Design the main body of the spinning core in a flying toy. Heights are from the ball's centre, angles from the lamp arc.

It carries a motor, 8.5 x 20 mm, hanging on the axis with its top at 9.0. The shaft's rear end pushes up there on a 2 x 0.3 mm steel disc with up to 30 N. The motor's two leads, with a plug 3.4 x 1.25 mm across, rise to the board. Above stands a cell, 20 x 8 x 20 mm, that swells by 0.8 mm in thickness, from 10.95 up. A round 23.2 mm board lies at 31.6, under a 25.8 mm lid that starts at 33.4. Two 1.4 x 8 mm screws, their heads seated at 35.4, come down through it at 9.4 mm radius, 40° and 220°.

The lamp arc, 0.8 mm thick, leaves the board over the body's rim, no lower than 32.0 there, and curves down past the equator. With its carrier it is 1.8 mm thick and lies 34.5 to 38.2 mm from the ball's centre. The carrier has a tooth, 3.2 x 1.8 mm, at 30 mm radius, centred 0.5 mm to the anticlockwise side of the arc's middle and reaching down to 3.0. Arc and carrier weigh about 0.7 g, centred 30 mm out, and must be balanced.

The motor's reaction, 1.4 mN m, turns the core anticlockwise from above. The air must hold it near 2,700 rpm. The motor sheds 2.3 W. The cage begins at 41.2 mm radius. No mould slides; 300,000 a year.

Air has to absorb 1.4 mN m, so four cambered vanes reach out to 38.2 mm radius, 3.0 mm short of the cage. At a mean radius of 27 mm each needs 13 mN of drag. They are 0.9 mm thick, pitched about 35° with the leading edge high, so they add some lift. The outer part of the vane opposite the lamps is 4.2 mm thick to balance them. A spar stiffens each one.

ABS is stiff and bonds well, which the motor needs. Its sleeve has an 8.6 mm seat with centring ribs and slots that bare the can for cooling. The steel disc sits in the floor above.

Round-nosed guides leave 8.8 mm for the 8 mm cell. Air enters by four side vents about 5 x 19 mm and leaves through two 4.6 mm floor holes. The vents run up to the rim, and the parting line climbs along the vanes, so the mould opens straight. A drafted pocket in one vane takes the carrier's tooth.

The model, in FreeCAD:

```python
"""Core frame."""

import math
import FreeCAD as App
import Part
from FreeCAD import Vector

DRAFT = math.tan(math.radians(1))
RIB_TAPER = 0.6
LOW_DRAFT = math.tan(math.radians(RIB_TAPER))
WALL = 0.9
PLATE_D = 2.0
PLATE_T = 0.3
BODY_R, RIM_R = 13.0, 12.9
BODY_Z0, RIM_Z, RIM_T = 1.0, 33.2, 1.0
FLOOR_Z, FLOOR_T, SPAR_T = 9.3, 1.0, 1.1
MOTOR_D = 8.5
MOTOR_Z = FLOOR_Z - PLATE_T
MOTOR_SEAT, SLEEVE_L, SEAT_L, SLEEVE_SLOT = 8.6, 12, 3.2, 3.2
AIR_HOLE_D, AIR_HOLE_R, AIR_HOLE_ANGLE = 4.6, 8.0, 140
VENT_W, VENT_L, VENT_ANGLES = 5, 19, (20, 133)
VANES, VANE_R = 4, 38.2  # further out than the lamp arc, so that a vane takes a knock from the side
VANE_CAMBER = [(-10.5, -3.7), (0, 5.0), (6.5, 8.3)]  # across the vane and height, from trailing to leading edge
VANE_ROOT, VANE_WIDEST, VANE_FLOOR = 4.5, 8.5, -5.0
SPAR = [(4.9, 5.0), (13, 1.2), (22, 2.2), (31.5, 4.2)]  # radius and height of its lower edge
WEIGHT_T, WEIGHT_R, WEIGHT_INSET = 4.2, 23.3, 0.25
POCKET_X, POCKET_L, POCKET_Z0, POCKET_Z1, SLOT_W = 30.0, 3.4, 2.6, 7.6, 1.0
ARC_PLAY, ARC_WAY = 0.1, 3.2
SCREW_D = 1.4
SCREW_L = 8
SCREW_R = 9.4
SCREW_ANGLE = 40
PILOT_D = 1.1
POST_D = 2.9
LEDGE_R, LEDGE_ANGLE = 10.8, 150
CELL_W, CELL_T, CELL_H, CELL_PLAY, CELL_SWELL = 20, 8, 20, 0.2, 0.8
GUIDE_Y, GUIDE_L, GUIDE_T, GUIDE_TOP = 9.6, 3.0, 1.05, 22
PAD_FITTED = 0.65
CELL_Z = FLOOR_Z + FLOOR_T + PAD_FITTED
BOARD_T = 0.8
BOARD_Z = CELL_Z + CELL_H + PAD_FITTED
SILL_Z = 31.8
CARRIER_T = 1.0
POCKET_Y, POCKET_W = CARRIER_T / 2, BOARD_T + CARRIER_T + 2 * ARC_PLAY
WELL_Z = 35.4


def polar(radius, angle):
    return radius * math.cos(math.radians(angle)), radius * math.sin(math.radians(angle))


def around(shape, *angles):
    """Copies of a shape, turned about Z."""
    return [shape.rotated(Vector(0, 0, 0), Vector(0, 0, 1), angle) for angle in angles]


def turned(points):
    """A body of revolution about Z from (radius, height) points."""
    outline = Part.makePolygon([Vector(r, 0, z) for r, z in points + points[:1]])
    return Part.Face(outline).revolve(Vector(0, 0, 0), Vector(0, 0, 1), 360)


def prism_x(points, x0, x1):
    """A prism along X from (y, z) points."""
    outline = Part.makePolygon([Vector(x0, y, z) for y, z in points + points[:1]])
    return Part.Face(outline).extrude(Vector(x1 - x0, 0, 0))


def prism_y(points, reach):
    """A prism from (x, z) points that reaches equally far to both sides of the XZ plane."""
    outline = Part.makePolygon([Vector(x, -reach, z) for x, z in points + points[:1]])
    return Part.Face(outline).extrude(Vector(0, 2 * reach, 0))


def drafted_block(x, y, length, width, z0, z1, draft=LOW_DRAFT):
    """A block about (x, y) whose sides lean inwards from z0 to z1."""
    wires = []
    for z, inset in ((z0, 0), (z1, abs(z1 - z0) * draft)):
        a, b = length / 2 - inset, width / 2 - inset
        corners = [(-a, -b), (a, -b), (a, b), (-a, b), (-a, -b)]
        wires.append(Part.makePolygon([Vector(x + dx, y + dy, z) for dx, dy in corners]))
    return Part.makeLoft(wires, True, True)


def round_nosed(length, z0, z1):
    """A drafted rib along X with round noses; its length is that at the top."""
    wires = []
    x = (length - GUIDE_T) / 2
    for z in (z0, z1):
        r = GUIDE_T / 2 + (z1 - z) * LOW_DRAFT
        a, b, c, d = Vector(-x, -r, z), Vector(x, -r, z), Vector(x, r, z), Vector(-x, r, z)
        wires.append(Part.Wire([
            Part.makeLine(a, b),
            Part.Arc(b, Vector(x + r, 0, z), c).toShape(),
            Part.makeLine(c, d),
            Part.Arc(d, Vector(-x - r, 0, z), a).toShape(),
        ]))
    return Part.makeLoft(wires, True, True)


SCREWS_AT = [polar(SCREW_R, SCREW_ANGLE), polar(SCREW_R, SCREW_ANGLE + 180)]


def body_r(z):
    """Outer radius of the core's body at a height."""
    return RIM_R + (RIM_Z - z) * LOW_DRAFT


def bore_r(z):
    """Inner radius of the cell's room at a height."""
    return RIM_R - RIM_T - (RIM_Z - z) * LOW_DRAFT


def under_camber(above):
    """The cylinder whose top runs so far above a vane's middle surface."""
    camber = Part.Circle(*[Vector(0, y, z) for y, z in VANE_CAMBER])
    return Part.makeCylinder(camber.Radius + above, VANE_R + 1, camber.Center, Vector(1, 0, 0))


def under_vane(x0, x1, y0, y1):
    """The room under the middle surface of a vane, which the lower mould half fills."""
    lean = (FLOOR_Z - VANE_FLOOR) * 3 * DRAFT
    room = prism_x([(y0 - lean, VANE_FLOOR), (y1 + lean, VANE_FLOOR), (y1, FLOOR_Z), (y0, FLOOR_Z)], x0, x1)
    return room.common(under_camber(0))


def vane_shell(below, above):
    """The room from so far below a vane's middle surface to so far above it."""
    return under_camber(above).cut(under_camber(-below))


def vane_plan(z, inset=0):
    """The outline of a vane at a height, drawn so far inside its edge."""
    slant = math.degrees(math.atan2(VANE_WIDEST - VANE_ROOT, VANE_R - 9 - (BODY_R + 3)))
    setback = 4 * math.tan(math.radians(slant / 2))
    trailing = math.degrees(math.asin((VANE_WIDEST - 4) / (VANE_R - 4)))
    leading = math.degrees(math.asin((VANE_ROOT - 4) / (VANE_R - 4)))
    # Centre, radius, first and last angle of each arc
    arcs = [
        ((BODY_R + 3 - setback, -VANE_ROOT - 4), 4 + inset, 90, 90 - slant),
        ((VANE_R - 9 + setback, 4 - VANE_WIDEST), 4 - inset, -90 - slant, -90),
        (polar(VANE_R - 4, -trailing), 4 - inset, -90, -trailing),
        ((0, 0), VANE_R - inset, -trailing, leading),
        (polar(VANE_R - 4, leading), 4 - inset, leading, 90),
    ]
    first, last = Vector(0, VANE_ROOT - inset, z), Vector(0, inset - VANE_ROOT, z)
    edges = [Part.makeLine(first, last)]
    for centre, radius, a0, a1 in arcs:
        start, middle, end = [Vector(*centre, z) + Vector(*polar(radius, a), 0) for a in (a0, (a0 + a1) / 2, a1)]
        if not last.isEqual(start, 1e-6):
            edges.append(Part.makeLine(last, start))
        edges.append(Part.Arc(start, middle, end).toShape())
        last = end
    edges.append(Part.makeLine(last, first))
    return Part.Wire(edges)


def vane():
    """A cambered paddle whose drag takes up the motor's torque and adds some lift."""
    height = FLOOR_Z + 1 - VANE_FLOOR
    paddle = Part.Face(vane_plan(VANE_FLOOR)).extrude(Vector(0, 0, height))
    paddle = paddle.cut(Part.makeCylinder(BODY_R - WALL / 2, height, Vector(0, 0, VANE_FLOOR)))
    return paddle.common(vane_shell(WALL / 2, WALL / 2)).removeSplitter()


def counterweight(side):
    """A drafted pad on the upper (1) or the lower (-1) face of a vane."""
    height = FLOOR_Z + 1 - VANE_FLOOR
    z0 = VANE_FLOOR + height * (side < 0)
    z1 = z0 + side * height
    lean = height * DRAFT
    pad = Part.makeLoft([vane_plan(z0, WEIGHT_INSET), vane_plan(z1, WEIGHT_INSET + lean)], True, True)
    pad = pad.common(prism_y([(WEIGHT_R, z0), (VANE_R + 1, z0), (VANE_R + 1, z1), (WEIGHT_R + lean, z1)], VANE_R))
    return pad.common(vane_shell(*(0, WEIGHT_T / 2)[::side]))


floor, sleeve_z, seat = FLOOR_Z + FLOOR_T, FLOOR_Z - SLEEVE_L, MOTOR_SEAT / 2
mouth, skirt, vane_z = seat + SLEEVE_L * LOW_DRAFT, body_r(BODY_Z0) - WALL, VANE_CAMBER[1][1]
vane_angles = [k * 360 / VANES for k in range(VANES)]

# Cup for the cell above the floor; skirt and motor sleeve (8.5 mm coreless motor) below it, with the seat of a thrust plate
plate = PLATE_D / 2 + 0.05
frame = turned([
    (0, FLOOR_Z), (plate, FLOOR_Z), (plate, MOTOR_Z), (seat, MOTOR_Z),
    (mouth, sleeve_z + 0.4), (mouth + 0.1, sleeve_z), (mouth + WALL + 0.05, sleeve_z),
    (mouth + WALL + 0.05 + SLEEVE_L * LOW_DRAFT, FLOOR_Z), (skirt - (FLOOR_Z - BODY_Z0) * DRAFT, FLOOR_Z),
    (skirt, BODY_Z0), (body_r(BODY_Z0), BODY_Z0), (RIM_R, RIM_Z),
    (bore_r(RIM_Z), RIM_Z), (bore_r(floor), floor), (0, floor),
])

# Slots bare the motor's can, and the longest passes its leads; a rib on each finger centres it while the glue sets
for k in range(VANES):
    angle = (k + 0.5) * 360 / VANES
    height = MOTOR_Z - sleeve_z - (k != 1) * SEAT_L
    low = (SLEEVE_SLOT + 0.4) / 2
    high = low - height * DRAFT
    slot = prism_x([(-low, sleeve_z), (low, sleeve_z), (high, sleeve_z + height), (-high, sleeve_z + height)], seat - 1, seat + 2)
    frame = frame.cut(around(slot, angle))
corners = [(MOTOR_D / 2, 0), (seat + 0.5, -0.5), (seat + 0.5, 0.5), (MOTOR_D / 2, 0)]
centring_rib = Part.Face(Part.makePolygon([Vector(x, y, sleeve_z + 0.5) for x, y in corners])).extrude(Vector(0, 0, SLEEVE_L - 0.5))
centring_rib = centring_rib.cut(prism_y([(seat - 0.1, sleeve_z), (mouth, sleeve_z), (mouth, sleeve_z + 0.5), (seat - 0.1, sleeve_z + 1.2)], 1))
relief, paddle = under_vane(seat + 3, BODY_R + 2, -VANE_ROOT - 0.1, VANE_ROOT + 0.1), vane()
frame = frame.fuse(around(centring_rib, *vane_angles)).removeSplitter()
frame = frame.cut(around(relief, *vane_angles))
frame = frame.fuse(around(paddle, *vane_angles)).removeSplitter()

# The vane opposite the lamp arc is thickened until it balances the arc
for side in (1, -1):
    frame = frame.fuse(around(counterweight(side), 180)).removeSplitter()

# A spar runs from the sleeve out under each vane
spar = drafted_block(VANE_R / 2, 0, VANE_R, SPAR_T, FLOOR_Z, BODY_Z0)
spar = spar.common(prism_y(SPAR + [(SPAR[-1][0], vane_z), (BODY_R, vane_z), (BODY_R, FLOOR_Z), (SPAR[0][0], FLOOR_Z)], WALL))
frame = frame.fuse(around(spar, *vane_angles)).removeSplitter()

# Vents: the propeller draws air in here, past the cell, through the floor and along the motor
high = (VENT_W + 0.3) / 2
low = high - VENT_L * DRAFT
vent = prism_x([(-low, RIM_Z - VENT_L), (low, RIM_Z - VENT_L), (high, RIM_Z), (-high, RIM_Z)], RIM_R - 2, RIM_R + 1)
vent = vent.makeFillet(1.2, [e for e in vent.Edges if e.CenterOfMass.z < RIM_Z - VENT_L + 0.01 and abs(e.CenterOfMass.y) > 1])
frame = frame.cut(around(vent, *VENT_ANGLES, *(a + 180 for a in VENT_ANGLES)))

# One of the holes in the floor also passes the motor's plug
air_hole = Part.makeCylinder(AIR_HOLE_D / 2, FLOOR_T, Vector(AIR_HOLE_R, 0, FLOOR_Z))
frame = frame.cut(around(air_hole, AIR_HOLE_ANGLE, AIR_HOLE_ANGLE + 180))

# Ribs carry the board, two of them with screw posts; the round noses of two more stand at the cell's edges
ribs = []
for angle, r in ((SCREW_ANGLE, LEDGE_R - 0.4), (LEDGE_ANGLE, LEDGE_R), (90, CELL_W / 2 + CELL_PLAY + (BOARD_Z - floor) * LOW_DRAFT)):
    rib = round_nosed(RIM_R - 0.3 - r, floor, BOARD_Z).translated(Vector((r + RIM_R - 0.3) / 2, 0, 0))
    ribs += around(rib, angle, angle + 180)
frame = frame.fuse(ribs).removeSplitter()

# Round-nosed guides take the cell by its edges, with room for it to swell by a tenth
guide = around(round_nosed(GUIDE_L, floor, GUIDE_TOP), 90)[0]
guide_x = (CELL_T + CELL_SWELL + GUIDE_T) / 2 + (GUIDE_TOP - floor) * LOW_DRAFT
frame = frame.fuse([guide.translated(Vector(x, y, 0)) for x in (-guide_x, guide_x) for y in (-GUIDE_Y, GUIDE_Y)]).removeSplitter()
posts = [Part.makeCone(POST_D / 2 + (BOARD_Z - floor) * LOW_DRAFT, POST_D / 2, BOARD_Z - floor, Vector(*at, floor)) for at in SCREWS_AT]
frame = frame.fuse(posts).removeSplitter()
r, tip = PILOT_D / 2, WELL_Z - SCREW_L - 1
pilot = turned([(0, tip), (r - 0.04, tip), (r + 0.01, BOARD_Z - 0.3), (SCREW_D / 2, BOARD_Z), (0, BOARD_Z)])
frame = frame.cut([pilot.translated(Vector(*at, 0)) for at in SCREWS_AT])

# The lamp arc passes through one vane; its carrier hooks into a pocket there, its tab over a notch in the rim
frame = frame.cut(Part.makeBox(VANE_R - POCKET_X, ARC_WAY, FLOOR_Z - BODY_Z0, Vector(POCKET_X + POCKET_L / 2 + WALL / 2, -ARC_WAY / 2, BODY_Z0)))
for z in (POCKET_Z1, POCKET_Z0 - WALL):
    block = drafted_block(POCKET_X, POCKET_Y, POCKET_L + 2 * WALL + 0.1, POCKET_W + 2 * WALL + 0.1, vane_z, z)
    frame = frame.fuse(block).removeSplitter()
frame = frame.cut(drafted_block(POCKET_X, POCKET_Y, POCKET_L, POCKET_W, POCKET_Z0, POCKET_Z1, -LOW_DRAFT))
frame = frame.cut(Part.makeBox(3, SLOT_W, 2, Vector(RIM_R - 1.5, -SLOT_W / 2, SILL_Z)))

result = frame.removeSplitter()
Part.show(result)
```
